- Short pipe with a KF25 flange, to which gauges, valves and blanks are clamped on a vacuum coater.
- Flange side: KF25 centring ring, 26 mm outside, reaching 2 mm into the flange, with a 28 × 5 mm O-ring round it. The hinged clamp needs 15° slopes on a 40 mm rim; it is 54 mm in diameter, reaches 6.6 mm behind the flange's face and is closed by hand with a wing nut.
- Other end, to be joined vacuum-tight: a 28.2 mm hole in the chamber's 8 mm rear wall, flush inside (five); a 28.2 mm hole in the 3 mm shell of a cold trap, 159 mm in diameter (one); the end of a 28 × 2 mm pipe (one).
- Load: a 100 N knock at the tip of a gauge 115 mm long, 3.9 mm in front of the flange.
- 1 × 10⁻⁶ mbar; no zinc or paint.
- Seven per machine, 210 a year.

One design serves all seven places, because each accepts a tube of 28 mm outside diameter. The stub is turned from 304L bar in one piece, so no weld lies near the sealing face, and is passivated after it has been welded in.

- **28 mm outside, 24 mm bore:** it enters the 28.2 mm holes with 0.2 mm of play and matches the 28 × 2 mm pipe end to end.
- **Flange:** a 40 mm rim, 3 mm thick, with a 15° slope behind it for the clamp. The recess, 26.2 mm wide and 2.5 mm deep, centres the ring and leaves 0.5 mm under it.
- **44 mm long:** on the chamber 8 mm sit in the wall and 36 mm stand out. That leaves 29 mm behind the clamp for fingers.
- **Strength:** a knock at the gauge's tip acts 36 + 3.9 + 115 = 155 mm from the wall: 100 × 155 / 992 mm³ = 16 N/mm².

The part in FreeCAD (millimetres):

```python
"""KF25 stub."""

import math
import FreeCAD as App
import Part
from FreeCAD import Vector

KF_RECESS_H = 2.5
KF_OD = 40
KF_RECESS = 26.2
KF_TUBE = 28
KF_BORE = 24
KF_STUB_L = 44
Z = Vector(0, 0, 1)
O = Vector(0, 0, 0)


def turned(profile):
    """Revolves corners (radius, height) about Z."""
    points = [Vector(r, 0, h) for r, h in profile]
    face = Part.Face(Part.makePolygon(points + [points[0]]))
    return face.revolve(O, Z, 360)


def kf_flange(length, bore=KF_BORE):
    """A KF25 flange with its face at the origin and its tube toward Z."""
    back = 3 + (KF_OD - KF_TUBE) / 2 * math.tan(math.radians(15))
    return turned([
        (bore / 2, KF_RECESS_H),
        (KF_RECESS / 2, KF_RECESS_H),
        (KF_RECESS / 2, 0),
        (KF_OD / 2, 0),
        (KF_OD / 2, 3),
        (KF_TUBE / 2, back),
        (KF_TUBE / 2, length),
        (bore / 2, length),
    ])


result = kf_flange(KF_STUB_L)  # KF25
Part.show(result)
```
